This plate closes a robot's chassis: the neck stands on it and the electronics hang below. Forty a year. Datum: robot's middle, y rearward from the axle; wheel wells limit it to x ±112.

- M4 screws into threads of posts (±100, -50), rods (±96, 76), neck feet (±28, -91) and (±28, -71), buffer (0, 12), cable clip (-20, -5).
- M3 screws into posts above: (±90, -84), (±90, 58).
- M3 screws from below: camera bracket (±34, -120), converter (-78, -14) and (-78, 48).
- M2.5 screws from above: (±35, -40), (±35, 45).
- Boards 10 mm below, on M3: 90 x 46 about (0, -38), 90 x 70 about (0, 68).
- 2.2 mm screws into the wells: (±102, -35).

A 20 mm motor end passes at (0, -81), and a lined wire passage of 27 x 17 mm at (0, -104). Deck wires pass at both sides. The neck's moment peaks at 8 N m.

Everything mounts on one level, so a flat sheet does it: 3 mm 5052-H32, laser-cut, with small holes and threads drilled in a jig so that they match the neighbours.

The neck's 8 N m acts on screw rows 20 mm apart, which gives 400 N, or 200 N for each M4. Their nuts are in the neck's feet, so the sheet needs only clearance holes of 4.5 mm.

The plate measures 216 x 242 mm with corners of 22 mm radius, 4 mm clear of the wheel wells. Bracket, converter and M2.5 screws thread straight into the sheet: 3 mm is six turns of M3. The boards hang on eight pressed-in standoffs in 4.2 mm holes.

A 22 mm hole clears the motor's end. Five rounded windows at the sides pass wires and air and save weight; there is none over the converter, which needs the metal.

CAD program (CadQuery, mm):

```python
"""Upper plate."""

import cadquery as cq

WELL_HEAD = (102, -35)
DECK_Y = -13
LINER_FEET = [(x, y) for x in (-35, 35) for y in (-40, 45)]
PLATE_T = 3
UPPER_X, UPPER_Y, UPPER_R = 108, (-126, 116), 22
POSTS = [(-100, -50), (100, -50)]
DECK_POSTS = [(x, DECK_Y + y) for y in (-71, 71) for x in (-90, 90)]
RODS = [(96, 76), (-96, 76)]
BRACKET_SCREWS = [(-34, -120), (34, -120)]
HARNESS_SLOT_Y = -104
HARNESS_SLOT = (27, 17)
P_CLIP_AT = (-20, -5)
UPPER_WINDOWS = [((-74, -45), (30, 44)), ((74, -45), (30, 44)), ((76, 15), (34, 50)), ((-72, 92), (30, 26)), ((72, 92), (30, 26))]
CONVERTER_AT = (-78, 17)
CONVERTER_SCREWS = [(0, -31), (0, 31)]
BUFFER_Y = 12
CONTROL_Y = -38
CONTROL_HOLES = (90, 46)
COMPUTER_Y = 68
COMPUTER_HOLES = (90, 70)
NECK_AT = (-81, 265)
SERVO_BRAKE = (20, 10)
FOOT_NUTS = [(28, -10), (28, 10)]
CLEAR = {2: 2.4, 2.2: 2.6, 2.5: 2.9, 3: 3.4, 4: 4.5, 5: 5.5}
STANDOFF_HOLE = 4.2


def square(size, at=(0, 0)):
    return [(at[0] + x * size[0] / 2, at[1] + y * size[1] / 2) for x in (-1, 1) for y in (-1, 1)]


def shifted(spots, at):
    return [(x + at[0], y + at[1]) for x, y in spots]


def pad(at, size, length, radius):
    return cq.Workplane("XY").center(*at).rect(*size).extrude(length).edges("|Z").fillet(radius)


def holes(body, spots, d):
    return body.faces(">Z").workplane(origin=(0, 0, 0)).pushPoints(spots).hole(d)


WELL_TOP_SCREWS = [(side * WELL_HEAD[0], WELL_HEAD[1]) for side in (1, -1)]
UPPER_STANDOFFS = square(CONTROL_HOLES, (0, CONTROL_Y)) + square(COMPUTER_HOLES, (0, COMPUTER_Y))
UPPER_THREADS = {2.5: LINER_FEET, 3: BRACKET_SCREWS + shifted(CONVERTER_SCREWS, CONVERTER_AT)}
FOOT_SCREWS = [(side * x, NECK_AT[0] + y) for side in (-1, 1) for x, y in FOOT_NUTS]

plate = pad((0, sum(UPPER_Y) / 2), (2 * UPPER_X, UPPER_Y[1] - UPPER_Y[0]), PLATE_T, UPPER_R)
for at, size in UPPER_WINDOWS:
    plate = plate.cut(pad(at, size, PLATE_T, 8))
plate = plate.cut(pad((0, HARNESS_SLOT_Y), HARNESS_SLOT, PLATE_T, 4))
plate = holes(plate, [(0, NECK_AT[0])], SERVO_BRAKE[0] + 2)
plate = holes(plate, POSTS + RODS + FOOT_SCREWS + [(0, BUFFER_Y), P_CLIP_AT], CLEAR[4])
plate = holes(plate, WELL_TOP_SCREWS, CLEAR[2.2])
plate = holes(plate, DECK_POSTS, CLEAR[3])
plate = holes(plate, UPPER_STANDOFFS, STANDOFF_HOLE)
for d, spots in UPPER_THREADS.items():
    plate = holes(plate, spots, d)

result = plate
```
